This closes the main pivot of a multitool's handle and sets how stiffly two folding blades turn. Datum: the outer face of the last washer, 9 mm across with a 5 mm hole.

A 4.96 mm barrel comes through the stack from the other side and stands 0.2 mm proud of that washer. It is tapped M3. Its first 1.3 mm is opened to 3.1 mm, and the hole is 8.5 mm deep from the barrel's end. The barrel can't turn and carries all the side load. You carry only the clamping pull, but assume that someone will put 1 N m on the key.

As the washers wear, the owner must be able to take up 0.4 mm. A sheet edge passes 5.6 mm from the axis, and you may stand 4 mm above the washer. Outdoor use, 200,000 a year.

The barrel's proud end decides the underside. A flat head would land on it and never clamp the washer. So the head has a recess 5.2 mm across and 0.7 mm deep, which swallows the 0.2 mm and leaves 0.5 mm to take up.

The head is 11 mm across, which covers the whole washer and clears the sheet edge by 0.1 mm. It is 2.5 mm high with a 1.1 mm chamfer, so that it doesn't catch in a pocket. A T8 socket, 1 mm deep, takes the key.

The M3 shank is 7 mm long. Past the barrel's plain mouth, 5.9 mm of thread engages, and the tip stays clear of the bottom even when all the wear is taken up. At 1 N m the pull is about 1 / (0.2 x 0.003) = 1.7 kN, or some 330 MPa in the thread.

In use the screw is set far below that, so that the blades still turn, and their rubbing would work it loose. Low-strength threadlocker on the thread holds it, and is renewed whenever wear is taken up. A stronger grade could grip an M3 thread so hard that the owner spoils the socket.

It is turned from 420 stainless bar, with a broached socket and a rolled thread, and hardened to 35 HRC. Cold heading won't do: the head's 205 mm³ would take 37 mm of the 2.65 mm wire from which the thread is rolled. That is 14 diameters, and two blows gather about 5.

CAD program (CadQuery, mm):

```python
"""Head screw."""

from math import cos, radians, sin
import cadquery as cq


def polar(r, angle, about=(0, 0)):
    return about[0] + r * cos(radians(angle)), about[1] + r * sin(radians(angle))


THREAD = 3
SCREW_LENGTH = 7
BIG_HEAD = (11, 2.5, 1.1)
RECESS = (5.2, 0.7)
SOCKET_D, SOCKET_DEPTH = 2.4, 1  # T8, its lobes drawn with straight flanks


def socket(d=SOCKET_D):
    return [polar(d / 2 * (1, 1, 0.72, 0.72)[k % 4], 60 * (k // 4) + (-8, 8, 22, 38)[k % 4]) for k in range(24)]


def headed(head, d, length):
    """A chamfered head with its socket on z = 0, and a shank below it."""
    across, height, edge = head
    pin = (
        cq.Workplane("XY")
        .circle(across / 2)
        .extrude(height)
        .faces(">Z")
        .edges()
        .chamfer(edge)
    )
    recess = cq.Workplane("XY", origin=(0, 0, height)).polyline(socket()).close().extrude(-SOCKET_DEPTH)
    shank = cq.Workplane("XY").circle(d / 2).extrude(-length)
    return pin.cut(recess).union(shank)


screw = headed(BIG_HEAD, THREAD, SCREW_LENGTH).cut(
    cq.Workplane("XY").circle(RECESS[0] / 2).circle(THREAD / 2).extrude(RECESS[1])
)

result = screw
```
